Frame of a 1:50 truck model; 10,000 a year. Millimetres from the floor under the kingpin: x rearward, y right, z up.
- Axles: 2 mm rods at x −23, 5, 33, z 10.8, free to fall 0.5. Hubs start at y ±8.7. A cover at z 9.3 screws on at x −9 and 19.
- Steering: 2 mm pivots at x −121.5, y ±15.3, shoulders at z 14.2. A lower beam screws on at y ±7.6, z 7.2.
- Pressed 1.5 mm hinge pins: hood at x −140.5, z 16.4; fifth wheel at x 0, z 24.8, its ears from y ±8.7, rocking 8°.
- Cab on z 23: screws at x −82.3, y ±11; 1.8 mm dowels at x −112.6, y ±10.2.
- Side fittings: 2 mm pegs at z 19.5, x −96.3, −86.3, −76.8, −71.6, −60, −45.2.
- Fenders: sockets 1.5 × 2.9 at x −34.7, z 19.5, from y ±12.9.
- Bumper: glued under the frame's front horns at z 14.4, x −142.4 to −129.5.
- Load: 10 N on the fifth wheel.

One piece has to place axles, steering, cab, hood and coupling to each other, so I cast it whole in zinc. Separate rails would need lining up by hand.

Two rails, 1.8 mm thick and 5.5 mm high, stand at y 6.7 to 8.5, just inside the hubs. Cross members tie them, with wider plates where screws go in. Below the rails, hangers have slots 2.3 mm wide and open downwards, so the axles drop in and can fall 0.5 mm before the cover stops them.

A cross arm at z 14.2 takes the upper steering pivots. Lugs beside the kingpin carry the fifth wheel's pins, and their top corners stop its rocking. Legs below the tank and step pegs give those fittings a second place to lean, so that the pegs alone don't resist tilting.

Slides on each side form the peg holes and fender arms. The 1.45 mm pin holes are drilled, because a press fit needs a truer hole than a cored one. The casting is tumbled and painted black.

The part in FreeCAD (millimetres):

```python
"""Chassis."""

import math

import FreeCAD as App
import Part
from FreeCAD import Vector

SIDES = -1, 1
DRAFT = 1
PLATE = 1.5
PLAY = 0.2
GLUE = 0.15
SEAT = 0.04  # two coats of paint, between faces that bear on each other
PIN_TIGHT = 1.45
RING_BORE = 2
SCREW_PILOT = 1.58
SCREW_CLEAR = 2
SCREW_BOSS = 3.8
SCREW_DEPTH = 4.1
TRUCK_TYRE = 21.6
TRUCK_TRACK = 18.7
TRUCK_Z = TRUCK_TYRE / 2
AXLE_PITCH = 28
DRIVE_AXLES = [-23 + k * AXLE_PITCH for k in range(3)]
AXLE = 2
AXLE_DROP = 0.5  # each axle can fall this far in its slot, so that all wheels roll
RAIL_X, RAIL_Y, RAIL_Z = (-138.5, 46.7), (6.7, 8.5), (17.5, 23)
FRAME_TOP = RAIL_Z[1]
CROSS_MEMBERS = (-108, -67.2, -28.5, 40)
MOUNT_Z, MOUNT_PEG, MOUNT_FOOT = 19.5, 2, 12.5  # tanks and steps hang on pegs in the rails and lean on legs below
QUARTER_TENON = (1.4, 2.8)
STEP_X = -91.3
UREA_X = -74.2
TANK_X = -52.6
QUARTER_X = -34.7
STEP_PEGS, UREA_PEGS, TANK_PEGS = (-5, 5), (-2.6, 2.6), (-7.4, 7.4)
SADDLE_PIVOT_Z = 24.8
SADDLE_Z = (27, 28.5)
FRONT_X = -121.5
KNUCKLE_Y = 15.3
KNUCKLE_HALF = 3.4
KNUCKLE_PIN = RING_BORE
BEAM_TOP, ARM_UNDER = TRUCK_Z - KNUCKLE_HALF - PLAY, TRUCK_Z + KNUCKLE_HALF + SEAT
BEAM_SCREWS = [(FRONT_X, s * sum(RAIL_Y) / 2) for s in SIDES]
CAB_SCREWS = [(-82.3, s * 11) for s in SIDES]
CAB_DOWEL_AT, CAB_DOWEL = (-112.6, 10.2), 1.8
HOOD_FRONT = -142.5
HOOD_PIVOT = (HOOD_FRONT + 2, 16.4)
HORN_Z, HORN_END = (14.4, 18.4), HOOD_FRONT + 13  # the chassis horns that carry hood and bumper

ORIGIN, X_AXIS, Z_AXIS = Vector(0, 0, 0), Vector(1, 0, 0), Vector(0, 0, 1)


def about(centre, half):
    return centre - half, centre + half


def box(xs, ys, start, end, draft=DRAFT, pair=False, along=(0,)):
    """A block from height start to end, narrowing by the draft; pair repeats it on the other side of the vehicle."""
    x, y = sum(xs) / 2, sum(ys) / 2
    a, b = (xs[1] - xs[0]) / 2, (ys[1] - ys[0]) / 2
    height = abs(end - start)
    inset = height * math.tan(math.radians(draft))
    # a wedge narrows along y, so it is turned upright
    block = Part.makeWedge(-a, 0, -b, inset - b, inset - a, a, height, b, b - inset, a - inset)
    block = block.rotated(ORIGIN, X_AXIS, 90 if end > start else -90)
    return [block.translated(Vector(x + dx, s * y, start)) for dx in along for s in (SIDES if pair else (1,))]


def rod(centres, d, start, end, draft=0):
    """Upright rods from height start to end, narrowing by the draft."""
    height = abs(end - start)
    direction = Vector(0, 0, 1 if end > start else -1)
    if not draft:
        return [Part.makeCylinder(d / 2, height, Vector(x, y, start), direction) for x, y in centres]
    end_radius = d / 2 - height * math.tan(math.radians(draft))
    return [Part.makeCone(d / 2, end_radius, height, Vector(x, y, start), direction) for x, y in centres]


def rounded(dx, dy, radius, height):
    """A block standing on the origin, with round upright corners, narrowing by the draft."""
    block = box(about(0, dx / 2), about(0, dy / 2), 0, height)[0]
    waste = Part.makeBox(2 * radius, 2 * radius, height)
    end_radius = radius - height * math.tan(math.radians(DRAFT))
    corner = Part.makeCone(radius, end_radius, height, ORIGIN, Z_AXIS, 90)
    for k, (sx, sy) in enumerate([(1, 1), (-1, 1), (-1, -1), (1, -1)]):
        centre = Vector(sx * (dx / 2 - radius), sy * (dy / 2 - radius), 0)
        block = block.cut(waste.rotated(ORIGIN, Z_AXIS, 90 * k).translated(centre))
        block = block.fuse(corner.rotated(ORIGIN, Z_AXIS, 90 * k).translated(centre))
    return block.removeSplitter()


def prism(points, direction):
    return Part.Face(Part.makePolygon(points + points[:1])).extrude(direction)


def crosswise(profile):
    """A prism across the whole frame, from a profile in x and z."""
    return prism([Vector(x, -10, z) for x, z in profile], Vector(0, 20, 0))


def lengthwise(start, length, profile):
    """Prisms along x on both sides of the vehicle, from a profile in y and z."""
    return [prism([Vector(start, s * y, z) for y, z in profile], Vector(length, 0, 0)) for s in SIDES]


def bores(centres, d):
    """Rods across the whole frame, at centres in x and z."""
    return [Part.makeCylinder(d / 2, 20, Vector(x, -10, z), Vector(0, 1, 0)) for x, z in centres]


LEGS = [x + dx for x, pegs in ((STEP_X, STEP_PEGS), (TANK_X, TANK_PEGS)) for dx in pegs]
MOUNTS = LEGS + [UREA_X + dx for dx in UREA_PEGS]
CHASSIS_HOLES = [HOOD_PIVOT, (0, SADDLE_PIVOT_Z)]

under, (px, pz), (inner, outer), tail = FRAME_TOP - PLATE, HOOD_PIVOT, RAIL_Y, RAIL_X[1]
between = [x + AXLE_PITCH / 2 for x in DRIVE_AXLES[:-1]]
across = about(0, inner + 0.5)

# rails and cross members
rails = box(RAIL_X, RAIL_Y, FRAME_TOP, RAIL_Z[0], pair=True)
part = rails[0].fuse(rails[1])
part = part.cut(crosswise([(tail - 5, FRAME_TOP), (tail, FRAME_TOP), (tail, 19.5)]))
part = part.fuse(
    box((-0.8, 0.8), across, FRAME_TOP, RAIL_Z[0], along=CROSS_MEMBERS)
    + box((-2.1, 2.1), across, FRAME_TOP, under, draft=0, along=between)
    + box((-3.5, 3.5), across, FRAME_TOP, under, draft=0)
)

# Plates under the frame, slotted from below for the axles, and bosses for the screws of the cover that closes the slots
hanger_end = TRUCK_Z - AXLE / 2 - AXLE_DROP
bosses = [(x, 0) for x in between]
part = part.fuse(
    box((-3.2, 3.2), (inner + 0.1, outer - 0.1), RAIL_Z[0], hanger_end, pair=True, along=DRIVE_AXLES)
)
part = part.cut(box(about(0, AXLE / 2 + 0.15), (-12, 12), 0, TRUCK_Z + AXLE / 2, draft=0, along=DRIVE_AXLES))
part = part.fuse(rod(bosses, SCREW_BOSS + 0.3, under, hanger_end, DRAFT))
part = part.cut(rod(bosses, SCREW_PILOT, hanger_end, hanger_end + SCREW_DEPTH, 0.6))

# fifth-wheel lugs, whose corners stop its rocking
part = part.fuse(box((-3.5, 3.5), (4.5, outer), FRAME_TOP, SADDLE_Z[0] - 0.5, pair=True))

part = part.fuse(box(about(CAB_SCREWS[0][0], 2.2), (-13.4, 13.4), FRAME_TOP, under, draft=0))
part = part.cut(rod(CAB_SCREWS, SCREW_CLEAR, FRAME_TOP, under))

# takes the cab's dowels
dowels = [(CAB_DOWEL_AT[0], s * CAB_DOWEL_AT[1]) for s in SIDES]
part = part.fuse(
    box(about(CAB_DOWEL_AT[0], 2), (inner + 0.5, CAB_DOWEL_AT[1] + 2), under, FRAME_TOP, pair=True)
)
part = part.cut(rod(dowels, CAB_DOWEL + 0.1, under, FRAME_TOP))

# horns
part = part.fuse(box((px - 1.9, HORN_END), (4.3, outer - 0.1), HORN_Z[1], HORN_Z[0], pair=True))
part = part.fuse(
    lengthwise(
        RAIL_X[0],
        HORN_END - RAIL_X[0],
        [(inner - 0.1, HORN_Z[1]), (outer - 0.2, HORN_Z[1]), (outer - 0.2, FRAME_TOP), (inner, FRAME_TOP)],
    )
)
part = part.fuse(box((px - 1.85, px - 0.85), (-4.6, 4.6), HORN_Z[0], pz + 0.5, draft=0))
part = part.cut(crosswise([(px - 2, pz + 0.7), (px - 0.7, pz + 2.1), (px - 2, pz + 2.1)]))

# upper half of the front axle
part = part.fuse(rounded(4, 2 * (KNUCKLE_Y + 2), 1.9, PLATE).translated(Vector(FRONT_X, 0, ARM_UNDER)))
part = part.fuse(
    lengthwise(
        FRONT_X - 2,
        4,
        [(inner - 0.15, ARM_UNDER + 1), (outer + 0.15, ARM_UNDER + 1), (outer, FRAME_TOP), (inner, FRAME_TOP)],
    )
)
knuckles = [(FRONT_X, s * KNUCKLE_Y) for s in SIDES]
part = part.cut(rod(knuckles, KNUCKLE_PIN + PLAY, ARM_UNDER, ARM_UNDER + PLATE))
part = part.fuse(rod(BEAM_SCREWS, SCREW_BOSS + 0.1, ARM_UNDER, BEAM_TOP, DRAFT))
part = part.cut(rod(BEAM_SCREWS, SCREW_PILOT, BEAM_TOP, BEAM_TOP + SCREW_DEPTH, 0.6))

# peg holes and legs
part = part.cut(bores([(x, MOUNT_Z) for x in MOUNTS], MOUNT_PEG + GLUE))
part = part.fuse(box((-1.4, 1.4), (inner + 0.1, outer - 0.1), RAIL_Z[0], MOUNT_FOOT, pair=True, along=LEGS))

# arms of the quarter fenders
arm_start, arm_end, tenon_end = outer - 0.5, TRUCK_TRACK - 5.8, TRUCK_TRACK - 0.2
arm = rounded(2.4, 3.8, 0.6, arm_end - arm_start)
tenon = box(about(0, QUARTER_TENON[0] / 2), about(0, QUARTER_TENON[1] / 2), 0, tenon_end - arm_end)[0]
for shape, start in ((arm, arm_start), (tenon, arm_end)):
    part = part.fuse(
        [shape.rotated(ORIGIN, X_AXIS, -90 * s).translated(Vector(QUARTER_X, s * start, MOUNT_Z)) for s in SIDES]
    )

# frame bolts
bolts = [
    Part.makeCylinder(0.9 / 2, 0.75, Vector(x + dx, s * (outer + 0.25), 20.4), Vector(0, -s, 0))
    for x in DRIVE_AXLES
    for dx in (-7, -4, 4, 7)
    for s in SIDES
]
part = part.fuse(bolts)

part = part.cut(bores(CHASSIS_HOLES, PIN_TIGHT))

result = part.removeSplitter()
Part.show(result)
```
